This piece roofs a floor robot's left wheel well and holds down the wheel's swinging arm. Datum: floor under the robot's centre; x outward, y rearward, z up, in mm.

- Chassis walls end at z 40: x 95.5 to 136, y −63.5 to 33.4; behind that x 95.5 to 120.5, to y 50.
- Bosses for 2.9 screws: (101, −69.5), (128, 39), (101, 56). Pegs 2.2 thick, 2.8 high: (108, −69.5), (108, 56).
- Arm pivots at y −44.7, z 40: diameter 30.8 at x 94 to 98, 8 at x 134 to 137. Between them lies its motor's sleeve, diameter 32.6, x 98 to 118.
- Tyre 68 x 17 at (108, 10, 34), raised; arm beside it, x 118 to 133.6, top z 54.8.
- The arm drops 28°; stop it both ways. Its 4 mm post lies along x, 118 to 129.8, now at y −51.9, z 69.1, on two webs that rise from the arm. It swings rearward; at 28° the rear web's back is at y −35.3 where it passes z 57.
- Anchor its spring at (125, 26, 69): 15 N.
- Seat a microswitch at (127, −29.5, 59), holes 6.5 apart.
- Ceiling: z 75.

Worst load: 34 N on one wheel. 60,000 yearly.

One ABS moulding with 2 mm walls does all these jobs, which saves brackets.

The roof has two levels. Over the tyre it is a barrel of 36 mm inside radius, which leaves 2 mm of air. Over the arm it is flat at z 57, so spring and switch can lie on top, under the ceiling.

A rib of 7.8 x 2 mm hangs from the flat roof to the arm, right over the axle, and carries the robot: 34 / 15.6 = 2.2 MPa. The post's webs swing in a slot, whose end at y −35.25 stops the dropped arm.

The spring's hook is a T-shaped post. Its pull acts 10 mm above the roof: 152 N mm, under 6 MPa in the stem alone. Two ribs beside the spring tie it into the roof.

Half-bores in the walls close over both pivots. Three ears, 3 mm thick with gussets, take the screws. One peg has a round hole and the other a slot, so small errors in their spacing don't matter.

The model, in FreeCAD:

```python
"""Left wheel housing."""

import math
import FreeCAD as App
import Part
from FreeCAD import Vector

RIB = 2
DRAFT = 0.6
SCREW, SMALL_SCREW, SWITCH_SCREW = 2.9, 2.2, 2  # thread-forming screws
PILOT = {SCREW: 2.32, SMALL_SCREW: 1.76, SWITCH_SCREW: 1.6}  # at the mouth
CLEAR = {SCREW: 3.3, SMALL_SCREW: 2.6}
BOSS = {SCREW: 6, SMALL_SCREW: 4.6}
RADIUS, HEIGHT = 165, 83
DOWEL_D = 2.2
DOWEL_PLAY = 0.1
DOWEL_SLOT = 1
WHEEL_D = 68
WHEEL_Y = 10
WELL_X0 = 97.5
WELL_X2 = 134
WELL_Y1 = 48
ARM_WELL_Y1 = 29
HOUSING_Y0, HOUSING_ROOF, HOUSING_STEP, HOUSING_EAR = -63.5, 57, 120.5, 3
HOUSING_SCREWS = [(101, -69.5), (128, 39), (101, 56)]
HOUSING_DOWELS, EAR_W, GUSSET_T, GUSSET_H = [(108, -69.5), (108, 56)], 9.4, 1.5, 12
PIVOT_Z = 40
ARM_X = 118
ARM_DEPTH = 11.8
WHEEL_STAGES = [(0.5, 44), (0.6, 50), (0.8, 44)]  # module and teeth of each wheel
PINION_TEETH = 12
JOURNAL_D = 30.8
STUB_D = 8
LUG_R, LUG_LEAN, LUG_D = 30, 14, 4
SPRING_X = 125
SPRING_D = 7
SPRING_L = 76
DROP_SWITCH_X, DROP_SWITCH_Y, DROP_STOP_Y = 127, -29.5, -35.25
SWITCH_PINS = 6.5


def centres(module, *counts):
    """Centre distance of two gears."""
    return module * sum(counts) / 2


def polar(radius, angle, x=0, y=0):
    return x + radius * math.cos(math.radians(angle)), y + radius * math.sin(math.radians(angle))


WHEEL_Z = WHEEL_D / 2
ARM_PINS = [sum(centres(m, PINION_TEETH, z) for m, z in WHEEL_STAGES[:k]) for k in (1, 2)]
ARM_L = sum(centres(m, PINION_TEETH, z) for m, z in WHEEL_STAGES)
ARM_TILT = math.degrees(math.asin((PIVOT_Z - WHEEL_Z) / ARM_L))
PIVOT_Y = WHEEL_Y - polar(ARM_L, ARM_TILT)[0]
ARM_SHAPE = [(0, 13.2), (ARM_PINS[1], 17.9), (ARM_L, 20.8)]
LUG_Y, LUG_Z = polar(LUG_R, 90 + LUG_LEAN, PIVOT_Y, PIVOT_Z)
SPRING_Y = LUG_Y + LUG_D / 2


def box(x0, x1, y0, y1, z0, z1):
    corner = Vector(min(x0, x1), min(y0, y1), min(z0, z1))
    return Part.makeBox(abs(x1 - x0), abs(y1 - y0), abs(z1 - z0), corner)


def drafted_box(x0, x1, y0, y1, z0, z1):
    """A box that narrows by the draft angle from z0 up to z1."""
    d = (z1 - z0) * math.tan(math.radians(DRAFT))
    wedge = Part.makeWedge(x0, z0, -y1, -y1 + d, x0 + d, x1, z1, -y0, -y0 - d, x1 - d)
    wedge.rotate(Vector(0, 0, 0), Vector(1, 0, 0), 90)  # the wedge narrows along y
    return wedge


def disc(diameter, place, z0, z1):
    return Part.makeCylinder(diameter / 2, z1 - z0, Vector(place[0], place[1], z0))


def cylinder_x(diameter, y, z, x0, x1):
    """A cylinder along x."""
    cylinder = Part.makeCylinder(diameter / 2, x1 - x0)
    cylinder.Placement = App.Placement(Vector(x0, y, z), App.Rotation(Vector(0, 1, 0), 90))
    return cylinder


def prism_x(points, x0, x1):
    """A polygon of (y, z), extruded along x."""
    corners = [Vector(x0, y, z) for y, z in points]
    return Part.Face(Part.makePolygon(corners + corners[:1])).extrude(Vector(x1 - x0, 0, 0))


def locating_holes(diameter, hole, slot, z0, z1):
    """A round hole for one dowel, and for the other a slot that points at it."""
    r, h = (diameter + DOWEL_PLAY) / 2, DOWEL_SLOT / 2
    x, y = slot
    a, b = Vector(x + r, y + h, z0), Vector(x - r, y + h, z0)
    c, d = Vector(x - r, y - h, z0), Vector(x + r, y - h, z0)
    wire = Part.Wire([
        Part.Arc(a, Vector(x, y + h + r, z0), b).toShape(),
        Part.LineSegment(b, c).toShape(),
        Part.Arc(c, Vector(x, y - h - r, z0), d).toShape(),
        Part.LineSegment(d, a).toShape(),
    ])
    return [disc(2 * r, hole, z0, z1), Part.Face(wire).extrude(Vector(0, 0, z1 - z0))]


def housing_outline(inset, radius, z):
    """The straight sides of the plan of a wheel's well and housing; radius rounds the inside of its corners, but for the one beside the motor."""
    x0, x1, x2 = WELL_X0 - RIB + inset, HOUSING_STEP - inset, WELL_X2 + RIB - inset
    y0, y1, y2 = HOUSING_Y0 + inset, ARM_WELL_Y1 + 4.4 - inset, WELL_Y1 + RIB - inset
    convex, concave = radius + RIB - inset, radius + inset
    sides = [
        ((x0, y0), (x2 - convex, y0)),
        ((x2, y0 + convex), (x2, y1 - convex)),
        ((x2 - convex, y1), (x1 + concave, y1)),
        ((x1, y1 + concave), (x1, y2 - convex)),
        ((x1 - convex, y2), (x0 + convex, y2)),
        ((x0, y2 - convex), (x0, y0)),
    ]
    return [(Vector(*start, z), Vector(*end, z)) for start, end in sides]


def housing_block(inset, radius, z0, z1, end_r):
    """The housing's plan, narrowing by the draft angle from z0 to z1; end_r rounds its edges at z1."""
    low = housing_outline(inset, radius, z0)
    high = housing_outline(inset + (z1 - z0) * math.tan(math.radians(DRAFT)), radius, z1)
    faces = [Part.Face(Part.makePolygon([a, b, d, c, a])) for (a, b), (c, d) in zip(low, high)]
    # conical corners; the third one is concave
    for k, turn in enumerate((1, 1, -1, 1, 1)):
        p, q = low[k][1], low[k + 1][0]
        centre = Vector(p.x, q.y, 0) if k % 2 == 0 else Vector(q.x, p.y, 0)
        line = Part.LineSegment(p, high[k][1]).toShape()
        faces.append(line.revolve(centre, Vector(0, 0, turn), 90))
    edges = [e for f in faces for e in f.Edges]
    bottom = [e for e in edges if e.BoundBox.ZMax < z0 + 0.1]
    top = [e for e in edges if e.BoundBox.ZMin > z1 - 0.1]
    ends = [Part.Face(Part.Wire(Part.sortEdges(rim)[0])) for rim in (bottom, top)]
    block = Part.Solid(Part.Shell(faces + ends))
    return block.makeFillet(end_r, [e for e in block.Edges if e.BoundBox.ZMin > z1 - 0.1])


def saddle_cuts():
    """The bores in which a gear arm swings, half in the chassis and half in the housing."""
    return [cylinder_x(JOURNAL_D + 0.3, PIVOT_Y, PIVOT_Z, WELL_X0 - 4, WELL_X0 + 2),
            cylinder_x(STUB_D + 0.3, PIVOT_Y, PIVOT_Z, WELL_X2 - 2, WELL_X2 + 4)]


def housing_form(inset):
    """A wheel housing as a solid block: a low roof over the arm, and a barrel over the tyre."""
    bend = 1.5 * RIB - inset
    barrel = drafted_box(WELL_X0 - RIB + inset + 0.01, HOUSING_STEP - inset - 0.01, PIVOT_Y, WHEEL_Y + 45, PIVOT_Z - inset, HEIGHT)
    barrel = barrel.common(cylinder_x(WHEEL_D + 8 - 2 * inset, WHEEL_Y, WHEEL_Z, 0, RADIUS))
    barrel = barrel.makeFillet(bend, [e for e in barrel.Edges if not isinstance(e.Curve, (Part.Line, Part.LineSegment))])
    block = housing_block(inset, 0.7 * RIB, PIVOT_Z - inset, HOUSING_ROOF + RIB - inset, bend)
    return barrel.fuse(block).removeSplitter()


roof, ear = HOUSING_ROOF + RIB, PIVOT_Z + HOUSING_EAR
housing = housing_form(0)

# ears between gussets: the outer one also ends in the side wall, the others reach to their dowels
for (x, y), way, end in zip(HOUSING_SCREWS, (1, -1, -1), (HOUSING_DOWELS[0][0] + 3, HOUSING_STEP - RIB, HOUSING_DOWELS[1][0] + 3)):
    plate = box(x + math.copysign(EAR_W / 2, x - end), end, y - 3.5 * way, y + 9 * way, PIVOT_Z, ear)
    plate = plate.makeFillet(1, [e for e in plate.Edges if e.BoundBox.ZLength > 1])
    housing = housing.fuse(plate).removeSplitter()
    wedge = prism_x([(y - 2.5 * way, ear), (y + 9 * way, ear), (y + 9 * way, ear + GUSSET_H), (y + 7 * way, ear + GUSSET_H)], x - EAR_W, x + EAR_W)
    ribs = []
    for s in (1, -1):
        rib_x = x + s * (EAR_W - GUSSET_T) / 2
        rib = drafted_box(rib_x - GUSSET_T / 2, rib_x + GUSSET_T / 2, y - 10, y + 10, ear, ear + GUSSET_H)
        ribs.append(rib.common(wedge))
    housing = housing.fuse(ribs).removeSplitter()

housing = housing.cut(housing_form(RIB)).removeSplitter()
housing = housing.cut([disc(CLEAR[SCREW], place, PIVOT_Z, ear) for place in HOUSING_SCREWS])
housing = housing.cut(locating_holes(DOWEL_D, *HOUSING_DOWELS, PIVOT_Z, ear))
housing = housing.cut(saddle_cuts())
housing = housing.cut(box(ARM_X - 0.6, ARM_X + ARM_DEPTH + 0.8, LUG_Y - 4, DROP_STOP_Y, HOUSING_ROOF - 1, roof))  # its end stops the dropped arm
housing = housing.removeSplitter()

# the stop that carries the robot on the arm
x = ARM_X + ARM_DEPTH / 2 + 1
stop = box(x - (ARM_DEPTH - 4) / 2, x + (ARM_DEPTH - 4) / 2, WHEEL_Y - RIB / 2, WHEEL_Y + RIB / 2, HOUSING_ROOF, WHEEL_Z + ARM_SHAPE[-1][1] - 0.03)
housing = housing.fuse(stop).removeSplitter()

# the spring's hook, and the switch's pin and boss
y, x = SPRING_Y + SPRING_L, SPRING_X
hook_top = LUG_Z + SPRING_D / 2 + 0.5
hook = drafted_box(x - 1.8, x + 1.8, y - 0.05, y + 6.5, HOUSING_ROOF + 0.2, hook_top)
hook = hook.fuse(drafted_box(x - 5.5, x + 5.5, y + 4.5, y + 6.5, HOUSING_ROOF + 0.2, hook_top)).removeSplitter()
housing = housing.fuse(hook).removeSplitter()
ribs = [drafted_box(x + s * 4.8 - 0.8, x + s * 4.8 + 0.8, y - 33.5, y + 6.5, HOUSING_ROOF + 0.2, LUG_Z) for s in (1, -1)]  # ribs beside the spring
housing = housing.fuse(ribs).removeSplitter()
housing = housing.cut(prism_x([(y + 1.7, LUG_Z + 5), (y + 1.9, LUG_Z - 0.5), (y + 3.1, LUG_Z - 0.5), (y + 3.3, LUG_Z + 5)], x - 2, x + 2))
screw, pin = ((DROP_SWITCH_X + s * SWITCH_PINS / 2, DROP_SWITCH_Y) for s in (1, -1))
housing = housing.fuse([
    disc(SWITCH_SCREW - 0.1, pin, roof, roof + 3),
    disc(BOSS[SMALL_SCREW], screw, HOUSING_ROOF - 2.4, HOUSING_ROOF),
]).removeSplitter()
# cored hole for a thread-forming screw
depth = roof - (HOUSING_ROOF - 2.5)
mouth_r = PILOT[SWITCH_SCREW] / 2
pilot = Part.makeCone(mouth_r - depth * math.tan(math.radians(0.52)), mouth_r, depth, Vector(*screw, roof - depth))
housing = housing.cut(pilot).removeSplitter()

result = housing
Part.show(result)
```
